The upper nut of a robot's ball screw spline sits in this plate, and must share its axis with a second nut 83 mm lower in the forearm's frame. Taking the shaft axis as origin, the frame offers three posts of equal height with M5 threads at (42,0) and (-40,±43), and two 4 mm dowels at (-23,±42). The nut's bearing has a pilot 56 across and 15 long and a 72 flange that rests on top with six M4 on 64, the first at 15°; a belt pulley turns 3 mm below the post tops. A sensor board stands on M3 spacers at (-51,±21). Axial load reaches 350 N in an emergency stop, and the belt pulls about 100 N sideways. The cover's inside is 53 either side of the axis at x -57, 44 at x 0, and ends 48 ahead. Quantity: 3,000 a year.

Alignment decides this part, since one shaft runs through both nuts. I mill it from 6061 plate and cut the bore and every hole in one set-up, so the dowel holes are true to the 56 mm bore. The dowels are pressed into the frame and slide into holes 0.02 mm larger here. The M5 screws have clearance and only clamp.

The plate is 14 mm thick. That supports nearly all of the 15 mm pilot, which then stands 1 mm out below and still clears the pulley by 2 mm. It also gives the flange's M4 screws 10 mm of thread.

The outline follows the three posts and the narrowing cover: 98 mm across at the rear pair, tapering to a blunt tip 47 mm ahead of the axis. Corners are rounded to 4 mm. A chamfer at the top of the bore leads the nut in.

The part in build123d (millimetres):

```python
"""Nut plate."""

import math
from build123d import *

CLEAR = {3: 3.4, 4: 4.5, 5: 5.5, 6: 6.6, 8: 9}
LEAD_IN = 0.5
SLIP = 0.02
PIN_D = 4  # ISO 2338 dowels, pressed into one piece and a slip fit in the other
NUT_PILOT_D = 56
NUT_PCD = 64
NUT_CLOCK = 15
NUT_PLATE_T = 14
NUT_POSTS = [(42, 0), (-40, 43), (-40, -43)]
NUT_PINS = [(-23, 42), (-23, -42)]
NUT_PLATE = [(-57, 27), (-46, 49), (-27, 48), (14, 38.5), (34, 22), (47, 4)]
GYRO_X = -62
GYRO_HOLES = [(11, 21), (11, -21)]
UP = (Align.CENTER, Align.CENTER, Align.MIN)
CUT = Mode.SUBTRACT


def circle_of(pcd, count, start=0, at=(0, 0)):
    turns = [math.radians(start + 360 * k / count) for k in range(count)]
    return [(at[0] + pcd / 2 * math.cos(a), at[1] + pcd / 2 * math.sin(a)) for a in turns]


def rounds(spots, d, z0, z1, mode=Mode.ADD):
    """Cylinders from z0 to z1."""
    with Locations(*[(x, y, min(z0, z1)) for x, y in spots]):
        Cylinder(d / 2, abs(z1 - z0), align=UP, mode=mode)


def turned(profile, mode=Mode.ADD, at=(0, 0)):
    """Revolves a list of (radius, z) about the upright through at."""
    section = Face(Wire.make_polygon([(at[0] + r, at[1], z) for r, z in profile]))
    revolve(section, Axis((*at, 0), (0, 0, 1)), mode=mode)


def lead_in(d, z, way, at=(0, 0), size=LEAD_IN, mode=CUT):
    """Chamfers the mouth of a bore at height z; way is the side that it opens to."""
    turned([(0, z), (d / 2 + size, z), (d / 2, z - way * size), (0, z - way * size)], mode, at)


def mirrored_outline(half, corner):
    with BuildSketch() as outline:
        Polygon(*[(x, -y) for x, y in half], *half[::-1], align=None)
        fillet(outline.vertices(), corner)
    return outline.sketch


def nut_plate_outline():
    return mirrored_outline(NUT_PLATE, 4)


with BuildPart() as plate:
    extrude(nut_plate_outline(), NUT_PLATE_T, dir=(0, 0, 1))
    rounds([(0, 0)], NUT_PILOT_D, 0, NUT_PLATE_T, CUT)
    lead_in(NUT_PILOT_D, NUT_PLATE_T, 1)
    rounds(circle_of(NUT_PCD, 6, NUT_CLOCK), 4, 0, NUT_PLATE_T, CUT)
    rounds(NUT_POSTS, CLEAR[5], 0, NUT_PLATE_T, CUT)
    rounds(NUT_PINS, PIN_D + SLIP, 0, NUT_PLATE_T, CUT)  # the dowels put the screw nut in line with the spline nut
    rounds([(GYRO_X + x, y) for x, y in GYRO_HOLES], 3, 0, NUT_PLATE_T, CUT)

result = plate.part
```
